Four of these guide and hang a spring-loaded slider under a plate, in an analyser built ten times a year, so forty are needed. Each is fixed to the plate's underside by an M2 screw from above, which enters it by 5 mm. The slider runs on it in a greased bush with a 4.00 mm bore, 22 mm long, and at rest the bush's lower end must hang 26 mm below the plate. The slider then rises by up to 3.5 mm. Below the bush is a hole 6 mm across and 8 mm deep, open at the bottom, which is the only way to hold the part while its screw is driven; later another part closes its lowest 2 mm. The slider must be able to tilt by 0.3° to lie flat on glass. Each one carries 7.5 N of pull, and a couple of up to 0.65 N m when the slider is pushed at a corner.

A headed pin with a thread in its end comes straight off the lathe. I use 303 stainless, which turns well and won't rust in a wet laboratory.

The shank is 26 mm long and 3.85 mm across. Its 0.15 mm of play in the bush allows 0.15/22 rad, or 0.4°, of tilt, and also takes up small errors between the four positions.

The head is 5.5 mm across and 1.5 mm thick. It catches the 4 mm bush all round, yet fits the 6 mm hole. After the slider's 3.5 mm of travel, 1 mm is still free between it and the part that closes the hole.

The M2 thread is 6 mm deep. Beside it, just below the end's chamfer, the section modulus is 5.2 mm³, so the couple gives 650/5.2 = 125 MPa. The screw has the harder task. The end's face is only 3.25 mm across, so the couple levers on its edge and pulls the screw with at least 650/1.625 = 400 N. A stainless M2 of class 70 yields at 450 × 2.07 = 930 N, so it holds. But keeping the whole face shut would take some 1100 N, so at the full couple the joint opens a little on one side. The screw therefore needs its full 0.2 N m, which gives about 500 N, and a drop of threadlocker.

A round pin would spin with its screw. A 2 mm hexagon, broached 2 mm deep from the head's face, takes a key from below.

The model, in build123d:

```python
"""Guide pin, head down. z = 0 is the head's upper face, where the bush rests; the plate's underside is at z = 26."""

from build123d import *

UP = (0, 0, 1)
DOWN = (0, 0, -1)
REAR = (0, 1, 0)
RIGHTWARD = (1, 0, 0)
HIGH = (Align.CENTER, Align.CENTER, Align.MAX)
CUT = Mode.SUBTRACT
PITCH = {2: 0.4, 2.5: 0.45, 3: 0.5, 4: 0.7, 6: 0.5}  # M6 has the fine pitch
PLATE = 3
CHAMBER_Z = 40
CHAMBER = (24, 34, 12)
REBATE = 2
HOLDER_Z = CHAMBER_Z + CHAMBER[2] - REBATE
HOLDER_H = 15
PIN_D = 4
PIN_HEAD = (5.5, 1.5)
PIN_SEAT = 8
PIN_PLAY = 0.15  # takes up the pins' scatter, and lets the slider lie flat on the glass
PIN_SOCKET, PIN_PILOT = (2, 2), (2.1, 3)  # a 2 mm hexagon key holds the pin while its screw is turned
SPRING_L = 16
SPRING_Z = HOLDER_Z + HOLDER_H + PLATE
TOP_Z = SPRING_Z + SPRING_L


def facing(x, y, z, way=UP):
    """A place whose z axis points along way."""
    return Location(Plane((x, y, z), RIGHTWARD if way[0] == 0 else REAR, way))


def spots(points, z, way=UP, about=(0, 0)):
    return [facing(about[0] + x, about[1] + y, z, way) for x, y in points]


def drill(d, depth, places):
    with Locations(*places):
        Cylinder(d / 2, depth, align=HIGH, mode=CUT)


def tap(size, depth, places):
    """A blind thread, drilled two pitches deeper."""
    drill(size, depth, places)
    drill(size - PITCH[size], depth + 2 * PITCH[size], places)


def half_section(*points):
    """The outline of a turned piece, as radius and height."""
    with BuildSketch(Plane.XZ) as section:
        Polygon(*points, align=None)
    return section.sketch


PIN_L = TOP_Z - HOLDER_Z - PIN_SEAT


def hex_socket(size, z, depth):
    with BuildSketch(Plane.XY.offset(z - depth)) as socket:
        RegularPolygon(size / 2, 6, major_radius=False)
    extrude(socket.sketch, amount=depth, mode=CUT)


r, (head, thick) = (PIN_D - PIN_PLAY) / 2, PIN_HEAD
with BuildPart() as pin:
    revolve(half_section((0, -thick), (head / 2, -thick), (head / 2, 0), (r, 0), (r, PIN_L - 0.3), (r - 0.3, PIN_L), (0, PIN_L)), Axis.Z)
    tap(2, 6, spots([(0, 0)], PIN_L))
    drill(*PIN_PILOT, spots([(0, 0)], -thick, DOWN))
    hex_socket(PIN_SOCKET[0], PIN_SOCKET[1] - thick, PIN_SOCKET[1])

result = pin.part
```
